A drone's satellite receiver holds its compass and must stand 150 mm above the battery tray, away from the heavy cables; this piece carries it. The receiver weighs 40 g and has an M4 stud 17 mm long underneath, on which a nut 9.2 mm high locks it once it has been turned to face forward. Below, an M4 stud 16 mm long sits half above and half below the middle of the 1.5 mm tray, and a cable grommet's edge lies 6.5 mm from the same axis. Nothing magnetic is allowed, the rotor blades shake the frame at 115 to 148 Hz in a hover, from empty to full, and 200 are needed yearly.

Aluminium doesn't disturb the compass, and a plain rod with a thread in each end is quick to turn from bar. It is 140 mm long, which leaves 10 mm under the receiver for the 9.2 mm nut.

Both ends are tapped M4, 9 mm deep. The upper stud enters 7 mm, so the receiver can be backed off by part of a turn to face forward. The lower stud enters about 7 mm as well.

At 11.1 mm diameter the rod clears the grommet by 0.9 mm. Strength is no issue with 40 g on top, but stiffness is. As a rigidly held cantilever, rod and receiver ring at about 135 Hz, inside the blades' range. The threaded joint and the tray will lower that by an unknown amount, so it has to be measured in a hover.

The model, in CadQuery:

```python
"""Mast."""

import cadquery as cq

G14 = 13.157  # pipe thread G1/4
PITCH = {3: 0.5, 4: 0.7, G14: 1.337, 16: 1.5}
CORE = {3: 2.5, 4: 3.3, G14: 11.8}
BREAK = 0.3  # edge break and lead-in
POST_THREAD = 9
MAST_D = 11.112
MAST_H = 140


def drilled(d, depth):
    """What a 118 degree drill takes out, downward from z = 0."""
    return (
        cq.Workplane("XZ")
        .polyline([(0, 0), (0, -depth - 0.3 * d), (d / 2, -depth), (d / 2, 0)])
        .close()
        .revolve(360, (0, 0, 0), (0, 1, 0))
    )


def tapped(d, depth):
    """A blind tapped hole, drilled three pitches deeper than its thread."""
    return (
        cq.Workplane("XY")
        .circle(d / 2)
        .extrude(-depth)
        .union(drilled(CORE[d], depth + 3 * PITCH[d]))
    )


d = MAST_D
height = MAST_H

hole = tapped(4, POST_THREAD)

result = (
    cq.Workplane("XY")
    .circle(d / 2)
    .extrude(height)
    .edges("%CIRCLE")
    .chamfer(BREAK)
    .cut(hole.translate((0, 0, height)))
    .cut(hole.rotate((0, 0, 0), (1, 0, 0), 180))
)
```
